We need the plate that holds the pitch actuator in a robot's wrist, one a year. Take x along the pitch axis, and z along the forearm towards the hand.

- Actuator: 70 mm across, its face at x = 54, with a 50 mm pilot 4 mm high and six M4 threads on a 61 circle. Its output turns inside the pilot and carries a 104 mm disc whose near face is at x = 63.
- Base plate: its top is at z = −92. Six M4 × 16 screws come up through its 8 mm at x = 58, y = ±29, ±37 and ±45.
- Hood: it slips over the plate with an inside radius of 50.5 round the axis and straight sides below. Two M3 screws enter radially at x = 58, 30° above the y axis on each side.

Peak torque is 54 N m. Keep it light.

Only 9 mm lies between the actuator's face and the turning disc. An 8 mm plate uses it and leaves a 1 mm gap. The actuator's screw heads must not stand out, so they are sunk: 3.6 mm of metal stays under each, and a 4 mm head ends 0.4 mm below the surface.

The outline follows the hood with 0.1 mm of play: a half round of 50.4 mm radius above straight sides, down to a flat foot on the base plate.

The torque reaches the base as a pull on three screws at a time, 74 mm from the other three: 54 / 0.074 / 3 = 243 N each. Their threads go 11 mm deep into the plate's edge, at mid thickness. The hood's M3 threads are in the edge too.

It is milled from 6061-T6 plate. The pilot is bored to 50.04 mm so that the actuator centres itself, and the edge threads are tapped in a jig.

The model, in CadQuery:

```python
"""Small upright."""

import math
import cadquery as cq

CLEAR = {4: 4.5}  # holes that screws pass


def polar(r, angle):
    return r * math.cos(math.radians(angle)), r * math.sin(math.radians(angle))


JOINT_BASE, PLATE_T = 100, 8  # from a pitch axis to the underside of its base plate
HOOD_R, HOOD_WALL, JOINT_FACE = 53, 2.5, 62
PLATE_R = HOOD_R - HOOD_WALL - 0.1
ACTUATOR_X = JOINT_FACE - PLATE_T  # the actuator's face
SMALL = dict(pilot=50, fix_r=30.5)
UPRIGHT_SCREWS = [(0, y) for y in (-45, -37, -29, 29, 37, 45)]
HOOD_SCREWS = [
    cq.Plane(origin=(JOINT_FACE - PLATE_T / 2, *polar(HOOD_R, a)), xDir=(1, 0, 0), normal=(0, *polar(1, a)))
    for a in (30, 150)
]


def upright_plate(size):
    bottom = PLATE_T - JOINT_BASE
    plate = (
        cq.Workplane("YZ", origin=(ACTUATOR_X, 0, 0))
        .moveTo(-PLATE_R, bottom)
        .lineTo(PLATE_R, bottom)
        .lineTo(PLATE_R, 0)
        .threePointArc((0, PLATE_R), (-PLATE_R, 0))
        .close()
        .moveTo(0, 0)
        .circle(size["pilot"] / 2 + 0.02)
        .extrude(PLATE_T)
    )
    plate = (
        plate.copyWorkplane(cq.Workplane("YZ", origin=(JOINT_FACE, 0, 0)))
        .polarArray(size["fix_r"], 0, 360, 6)
        .cboreHole(CLEAR[4], 8, PLATE_T - 3.6)
    )
    plate = (
        plate.copyWorkplane(cq.Workplane("XY", origin=(JOINT_FACE - PLATE_T / 2, 0, -JOINT_BASE)))
        .pushPoints(UPRIGHT_SCREWS)
        .circle(4 / 2)
        .cutBlind(19)
    )
    for screw in HOOD_SCREWS:
        plate = plate.cut(cq.Workplane(screw).circle(3 / 2).extrude(-10.5))
    return plate


result = upright_plate(SMALL)
```
